Above the ceiling of a wafer cabinet, the well round the fan filter unit is open to the room, and a wall must part it from the clean rear bay, which is to be held about 3 Pa higher. The wall stands between two 75 mm square cross tubes with 9 mm edge radii, 235 mm apart in height, and spans the frame's full 880 mm, where 40 mm thick foam blocks, centred 38 mm behind the tubes' front face, seal against its ends; a ceiling plate already covers the first 25 mm of the lower tube. Measured from the cabinet's centre line and the lower tube's top, it takes a cable grommet for a 20 mm hole at 410 mm right and 22 mm up, and a snap-in pressure pickup for an 8 mm hole at 385 and 14 mm, both made for 1.5 mm sheet; yearly need is 60.

The air presses on this wall with only 3 Pa x 0.88 m x 0.235 m = 0.6 N, so strength does not set its thickness. The grommet and the pickup do: both grip 1.5 mm sheet. I take DC01, laser-cut with both holes, bent twice, welded into the frame and powder-coated with it.

The section is a channel, 235 mm high, with a 22 mm flange at top and bottom to weld to the two tubes. The web stands 38 mm behind the tubes' front face, in line with the middle of the foam blocks.

Both flanges point to the rear. Forward, the lower one would reach to 38 - 22 = 16 mm and run onto the ceiling plate, which ends at 25 mm. To the rear they end at 60 mm, still on the tubes' flat, which runs to 66 mm.

The channel is 880 mm long, so that its ends meet the foam without a separate closing piece.

CAD program (build123d, mm):

```python
"""Bulkhead. Parts the open well of the filter unit from the clean rear bay.

x runs to the right from the cabinet's centre line, y to the rear from its front skin, z up from the floor.
The tubes' front face lies at y = 792, the lower tube's top at z = 1380.
"""

import math
from build123d import *

WIDTH = 1000
HEIGHT = 1690
SIDE = WIDTH / 2
SKIN_DEPTH = 60  # from the outer face to the frame
SHEET = 1.5
TUBE = 75
CEILING_Z = 1380
CROSS_Y = 792  # front face of the cross members between the two bays
FRAME_X = SIDE - SKIN_DEPTH
RIGHT = (1, 0, 0)
BACK = (0, 1, 0)
FRONT = (0, -1, 0)
UP = (0, 0, 1)
CUT = Mode.SUBTRACT


def outline(corners):
    """A face through corners (u, v) or (u, v, radius)."""
    points, spans = [Vector(*c[:2]) for c in corners], []
    for k, (corner, p) in enumerate(zip(corners, points)):
        radius = corner[2] if len(corner) > 2 else 0
        a, b = (points[k - 1] - p).normalized(), (points[(k + 1) % len(points)] - p).normalized()
        if radius:
            half = math.acos(a.dot(b)) / 2
            leg, sag = radius / math.tan(half), radius / math.sin(half) - radius
            spans.append([p + a * leg, p + (a + b).normalized() * sag, p + b * leg])
        else:
            spans.append([p])
    edges = []
    for span, following in zip(spans, spans[1:] + spans[:1]):
        if len(span) == 3:
            edges.append(Edge.make_three_point_arc(*span))
        if (following[0] - span[-1]).length > 1e-6:
            edges.append(Edge.make_line(span[-1], following[0]))
    return Face(Wire(edges))


def slab(axis, corners, start, end, mode=Mode.ADD):
    """Extrudes an outline along an axis: corners are (y, z) for "x", (x, z) for "y" and (x, y) for "z"."""
    plane, way = {"x": (Plane.YZ, RIGHT), "y": (Plane.XZ, BACK), "z": (Plane.XY, UP)}[axis]
    face = outline(corners).moved(Pos(Vector(way) * min(start, end)) * plane.location)
    extrude(face, amount=abs(end - start), dir=way, mode=mode)


def pose(at, way=UP, x=None):
    """The place whose z axis points along way."""
    return Plane(origin=at, z_dir=way, x_dir=x or (RIGHT if abs(way[0]) < 1e-9 else (-way[1], way[0], 0))).location


def rods(d, starts, way, length, mode=Mode.ADD):
    with Locations(*[pose(at, way) for at in starts]):
        Cylinder(d / 2, length, align=(Align.CENTER, Align.CENTER, Align.MIN), mode=mode)


def holes(d, starts, way, depth):
    rods(d, starts, way, depth, CUT)


def folded(path, t=SHEET, side=1):
    """The section of a bent sheet. One face runs through path, the metal lies to its left (side -1: to its right).
    The inside radius of a bend is t, or the corner's third number."""
    points, near, far = [Vector(*c[:2]) for c in path], [], []
    runs = [(b - a).normalized() for a, b in zip(points, points[1:])]
    for k, (corner, p) in enumerate(zip(path, points)):
        a, b = runs[max(k - 1, 0)], runs[min(k, len(runs) - 1)]
        q = p + Vector(-a.Y - b.Y, a.X + b.X) * (side * t / (1 + a.dot(b)))
        turn, inside = a.cross(b).Z * side, corner[2] if len(corner) > 2 else t
        radii = (0, 0) if abs(turn) < 1e-9 else (inside + t, inside) if turn > 0 else (inside, inside + t)
        near.append((p.X, p.Y, radii[0]))
        far.append((q.X, q.Y, radii[1]))
    return near + far[::-1]


GROMMET_HOLE = 20
BULKHEAD_GROMMET = pose((410, CROSS_Y + 38, CEILING_Z + 22), FRONT)
PRESSURE_PICKUP = pose((385, CROSS_Y + 38 + SHEET, CEILING_Z + 14), BACK)  # the well is at the room's pressure

y, top, flange = BULKHEAD_GROMMET.position.Y, HEIGHT - TUBE, 22
with BuildPart() as bulkhead:
    slab("x", folded([(y + flange, CEILING_Z), (y, CEILING_Z), (y, top), (y + flange, top)], side=-1), -FRAME_X, FRAME_X)
    holes(GROMMET_HOLE, [BULKHEAD_GROMMET.position], BACK, SHEET)
    holes(8, [PRESSURE_PICKUP.position], FRONT, SHEET)

result = bulkhead.part
```
